This plate is the top of a two-wheel balancing robot and carries 1 kg of boards and battery on dry indoor floors; 3,000 are needed a year. From its centre, with x along the axle, two steel feet 40 mm wide support it from below between x = 18 and 54 on each side, each held by M3 screws at x = ±25 and ±49, y = ±15, whose 5.5 mm heads must not stand proud, and the left foot leaves M3 stand-offs free at x = -44, y = ±18.2. It must take a controller board on a 58 x 49 mm pattern of M3 stand-offs, a 20 mm battery strap and, in the middle, cable plugs up to 17.4 x 6.1 mm, fit between tyres at x = ±66 within 75 mm fore and aft, and bear 100 N at its centre with the wheels 79 mm out on each side.

The centre load gives 50 N × 79 mm = 3,950 N mm. Across the middle, the cable slot, strap slots and two holes leave 36.6 mm of the 60 mm width. At 2 mm thick that means 162 MPa, which 6061-T6 bears; 1.5 mm would reach 288 MPa.

Everything is a flat cut-out, so the plate is laser-cut, then countersunk and anodised black. The countersinks are 1.45 mm deep and leave a 0.55 mm land.

The cable slot is 23 x 11 mm. The strap slots are 23 x 3 mm with 20 mm of straight length. Two holes at x = 14 and two short slots at x = -44, all at y = ±24.5, make the 58 x 49 pattern, and the slots take up some error in the board. The holes are 3.2 mm, so M3 passes after coating. Further holes suit other boards. At 118 mm long, the plate clears each tyre by 7 mm.

CAD program (build123d, mm):

```python
"""Deck."""

from build123d import *

M3_CLEAR = 3.4
DECK_L, DECK_W, DECK_T, DECK_R = 118, 60, 2, 1
DECK_HOLE = 3.2  # ISO 273, fine, for M3 stand-offs
OVER_FOOT_AT = (-44, 18.2)  # this pair of board holes lies over the left bracket's foot
DECK_HOLES = [(-56, 27.5), (-23.3, 27.5), (23.3, 27.5), (56, 27.5), (43.6, 25.5), (14, 24.5), OVER_FOOT_AT, (0, 17)]  # each at +y and -y
BOARD_SLOT_AT, BOARD_SLOT_L = (OVER_FOOT_AT[0], 24.5), 5  # with the holes at x = 14: the 58 x 49 pattern of a Raspberry Pi
STRAP_SLOT_Y, STRAP_SLOT_L, STRAP_SLOT_W = 25.3, 23, 3
CABLE_SLOT_L, CABLE_SLOT_W = 23, 11
FOOT_HOLE_X, FOOT_PITCH = 37, (24, 30)
SINK_D = 6.3
DECK_HOLES_ALL = [(x, s * y) for x, y in DECK_HOLES for s in (1, -1)]
DECK_SCREWS = [(s * (FOOT_HOLE_X + i * FOOT_PITCH[0] / 2), j * FOOT_PITCH[1] / 2) for s in (1, -1) for i in (1, -1) for j in (1, -1)]
DECK_SLOTS = [((0, 0), CABLE_SLOT_L, CABLE_SLOT_W, 0),  # middle, length, width, angle
              *[((0, s * STRAP_SLOT_Y), STRAP_SLOT_L, STRAP_SLOT_W, 0) for s in (1, -1)],
              *[((BOARD_SLOT_AT[0], s * BOARD_SLOT_AT[1]), BOARD_SLOT_L, DECK_HOLE, 90) for s in (1, -1)]]

with BuildPart() as deck:
    with BuildSketch():
        RectangleRounded(DECK_L, DECK_W, DECK_R)
        with Locations(*DECK_HOLES_ALL):
            Circle(DECK_HOLE / 2, mode=Mode.SUBTRACT)
        for at, length, width, angle in DECK_SLOTS:
            with Locations(at):
                SlotOverall(length, width, rotation=angle, mode=Mode.SUBTRACT)
    extrude(amount=DECK_T)
    with Locations(*[(x, y, DECK_T) for x, y in DECK_SCREWS]):
        CounterSinkHole(M3_CLEAR / 2, SINK_D / 2, counter_sink_angle=90)

result = deck.part
```
